Design the driving gear for a crank drive that runs flooded with lake water and gets no grease. Datum is the outer face of the servo's output disc, z outward along its axis.

The disc is 22 mm across, with four M2.5 threads on a 16 mm circle and a centring spigot of 8 mm, 2 mm high. The mating pinion is stainless steel: 18 teeth, module 1.5, 20°, from z = 3 to 13, on a shaft 33.75 mm away. It has to turn 1.5 times as fast as the servo.

A cover closes the space at z = 14, with a recess of 24 mm diameter to z = 15.5. In it sits a plain bush of 8.06 mm bore, from z = 14.5 to 20, to take load off the servo's bearing. The pinion's torque is 0.75 N m lasting and 3.7 N m at stall. Ten a year.

A ratio of 1.5 to an 18-tooth pinion gives 27 teeth, and 1.5 × (27 + 18) / 2 = 33.75 mm fits the shafts. Acetal against stainless steel runs wet without grease. The blank is turned and then hobbed, so teeth, hub and journal share one axis.

The teeth are 10 mm wide, like the pinion's. The lasting load is 0.75 / 0.0135 = 56 N, which gives 56 / (10 × 1.5 × 0.35) = 11 MPa at the root. Stall gives 52 MPa, which acetal bears only briefly. Each tooth is 0.2 mm thin for backlash.

A 22 mm hub, 3 mm long, brings the teeth level with the pinion, and its 8 mm bore centres on the spigot. Four screws run right through wheel and hub. On the outer side a 7.95 mm journal reaches to z = 19, into the bush with 0.11 mm of play. It is slim enough to pass between the four screw heads.

The part in build123d (millimetres):

```python
"""Servo wheel. Its journal runs in a bush in the cover, which takes three fifths of the tooth load off the servo's bearing.

Drawn from the inner face of its teeth: z = 0 here is z = 3 in the brief."""

import math
from build123d import *

CLEAR = {2: 2.4, 2.5: 2.9, 3: 3.4, 4: 4.5}  # clearance holes, ISO 273 medium
LEAD_IN = 0.5
MODULE = 1.5
WHEEL_TEETH = 27
BACKLASH = 0.2
GEAR_W = 10
GEAR_OUT = 11  # inner face of the teeth; like SERVO_FRONT and CASE_OUT, it counts from a plane 8 mm inside the disc's outer face
SERVO_FRONT = 5
DISC_D, DISC_T, DISC_PILOT, DISC_PCD = 22, 3, 8, 16
SHAFT_D = 8
WHEEL_HUB_D = DISC_D
WHEEL_HUB_L = GEAR_OUT - SERVO_FRONT - DISC_T
JOURNAL_D = SHAFT_D - 0.05
CASE_OUT = 27
UP = (Align.CENTER, Align.CENTER, Align.MIN)
CUT = Mode.SUBTRACT


def sin(degrees):
    return math.sin(math.radians(degrees))


def cos(degrees):
    return math.cos(math.radians(degrees))


def polar(radius, angle, centre=(0, 0)):
    return centre[0] + radius * cos(angle), centre[1] + radius * sin(angle)


DISC_SCREWS = [polar(DISC_PCD / 2, 90 * k) for k in range(4)]


def rounds(spots, d, z0, z1, mode=Mode.ADD):
    with Locations(*[(x, y, (z0 + z1) / 2) for x, y in spots]):
        Cylinder(d / 2, abs(z1 - z0), mode=mode)


def holes(spots, d, z0, z1):
    rounds(spots, d, z0, z1, CUT)


def bore(plane, d, length, mouth=0):
    """A hole from the plane's origin along its normal, with a lead-in."""
    with Locations(plane):
        Cylinder(d / 2, length, align=UP, mode=CUT)
        if mouth:
            Cone(d / 2 + mouth, d / 2, mouth, align=UP, mode=CUT)


def seats(spots, d, z0, z1, mouth=LEAD_IN):
    """Holes from z0 toward z1, with a lead-in."""
    for x, y in spots:
        bore(Plane((x, y, z0), z_dir=(0, 0, z1 - z0)), d, abs(z1 - z0), mouth)


def gear_outline(teeth):
    """Involute teeth of 20 degrees, the first along +X."""
    pitch = MODULE * teeth / 2
    base, tip, root = pitch * cos(20), pitch + MODULE, pitch - 1.25 * MODULE
    involute = lambda r: math.degrees(math.sqrt(r * r - base * base) / base - math.acos(base / r))
    half = lambda r: 90 / teeth - math.degrees(BACKLASH / 2 / pitch) + involute(pitch) - involute(max(r, base))
    radii = [base + (tip - base) * share for share in (0, 0.08, 0.25, 0.5, 0.75, 1)]
    with BuildSketch() as gear:
        with BuildLine():
            for k in range(teeth):
                middle, following = k * 360 / teeth, (k + 1) * 360 / teeth
                for way in (-1, 1):
                    Line(polar(root, middle + way * half(root)), polar(base, middle + way * half(base)))
                    Spline([polar(r, middle + way * half(r)) for r in radii])
                ThreePointArc(polar(tip, middle - half(tip)), polar(tip, middle), polar(tip, middle + half(tip)))
                ThreePointArc(polar(root, middle + half(root)), polar(root, (middle + following) / 2), polar(root, following - half(root)))
        make_face()
    return gear.sketch


with BuildPart() as wheel:
    with BuildSketch():
        add(gear_outline(WHEEL_TEETH))
    extrude(amount=GEAR_W)
    rounds([(0, 0)], WHEEL_HUB_D, -WHEEL_HUB_L, 0)
    rounds([(0, 0)], JOURNAL_D, GEAR_W, CASE_OUT - GEAR_OUT)
    chamfer(wheel.edges().group_by(Axis.Z)[-1], 0.3)
    seats([(0, 0)], DISC_PILOT, -WHEEL_HUB_L, 0, 0.3)
    holes(DISC_SCREWS, CLEAR[2.5], -WHEEL_HUB_L, GEAR_W)

result = wheel.part
```
